- Gas connection of one breaker pole, embedded in the cast-epoxy flange that closes the pole's foot. The resin is poured round it.
- Datum: the flange's underside and the pole's axis. The flange is 22 mm thick; the connection stands upright, 60 mm from the axis, and opens at both faces.
- Below: a shut-off valve with a stud M12 × 1.5, 10 mm long, and a captive seal that needs a flat metal face round the thread. The valve's own bore is 6 mm.
- Above: an O-ring groove begins 70.9 mm from the axis, and a resin neck ends 50 mm from it. The connection must come up between them.
- Load: SF6 at 0.45 MPa pushes it downward, out of the flange, for the breaker's whole life.
- 600 pieces a year.

A thread cut in epoxy would not stand repeated fitting of a valve, so the flange gets a metal one. The insert is turned from brass bar, 18 mm in diameter and 22 mm long, flush with both faces of the flange. At 60 mm from the axis it spans 51 to 69 mm, which clears both the neck and the O-ring groove.

The M12 × 1.5 thread is 12 mm deep for the 10 mm stud. Round it lies a flat ring 3 mm wide for the valve's seal. Above the thread the hole goes on at 10.5 mm, wider than the valve's bore.

Gas pushes with about 115 N (0.45 MPa × 254 mm²). A groove 3 mm wide and 1.5 mm deep fills with resin and holds that at 1.5 MPa. It lies beyond the thread, where the wall is thicker: 2.25 mm remain under it.

Only the resin's bond keeps a smooth, round insert from turning with the valve. Tightening at about 25 N m shears that bond at 2.6 MPa each time, and once it lets go, the insert turns and gas leaks past it. The outside therefore has a straight knurl of 1 mm pitch, 0.4 mm deep, from 4 to 12 mm above the underside. The resin between its teeth takes the torque at about 8 MPa in shear, which cast epoxy bears several times over, and 2.6 mm of wall remain round the thread.

The model, in build123d:

```python
"""Gas insert. Z = 0 is the flange's underside; the origin lies on the insert's own axis, 60 mm from the pole's."""

from math import dist
from build123d import *

FINE = 1.5
CT_FLANGE_T = 22
GAS_THREAD = 12
GAS_THREAD_L = 12
INSERT_D = 18
KNURL_TEETH, KNURL_DEPTH, KNURL_SPAN = 56, 0.4, (4, 12)  # 1 mm pitch; the resin between the teeth keeps the insert from turning with the valve


def outline(points, plane=Plane.XY):
    """A closed sketch through (u, v), or (u, v, radius) where the corner is rounded."""
    with BuildSketch(plane) as sketch:
        Polygon(*[point[:2] for point in points], align=None)
        for radius in sorted({point[2] for point in points if len(point) == 3}):
            rounded = [point[:2] for point in points if point[2:] == (radius,)]
            fillet([v for v in sketch.vertices() if any(dist((v.X, v.Y), point) < 0.001 for point in rounded)], radius)
    return sketch.sketch


def turned(profile, mode=Mode.ADD, plane=Plane.XY):
    """A profile of (radius, height), revolved about a plane's normal."""
    revolve(outline(profile, Plane(plane.origin, plane.x_dir, -plane.y_dir)), Axis(plane.origin, plane.z_dir), mode=mode)


def core_size(size, pitch):
    return round(size - pitch, 1)


def knurled(radius, start, end):
    """Cuts a straight knurl of 90 degree grooves round a cylinder."""
    with BuildSketch(Plane.XY.offset(start)) as sketch, PolarLocations(radius, KNURL_TEETH):
        Polygon((-KNURL_DEPTH, 0), (0.1, -KNURL_DEPTH - 0.1), (0.1, KNURL_DEPTH + 0.1), align=None)
    extrude(sketch.sketch, end - start, dir=(0, 0, 1), mode=Mode.SUBTRACT)


r, core = INSERT_D / 2, core_size(GAS_THREAD, FINE) / 2
with BuildPart() as piece:
    turned([(GAS_THREAD / 2, 0), (r, 0), (r, 15), (r - 1.5, 15), (r - 1.5, 18), (r, 18), (r, CT_FLANGE_T), (core, CT_FLANGE_T),
            (core, GAS_THREAD_L), (GAS_THREAD / 2, GAS_THREAD_L)])
    knurled(r, *KNURL_SPAN)

result = piece.part
```
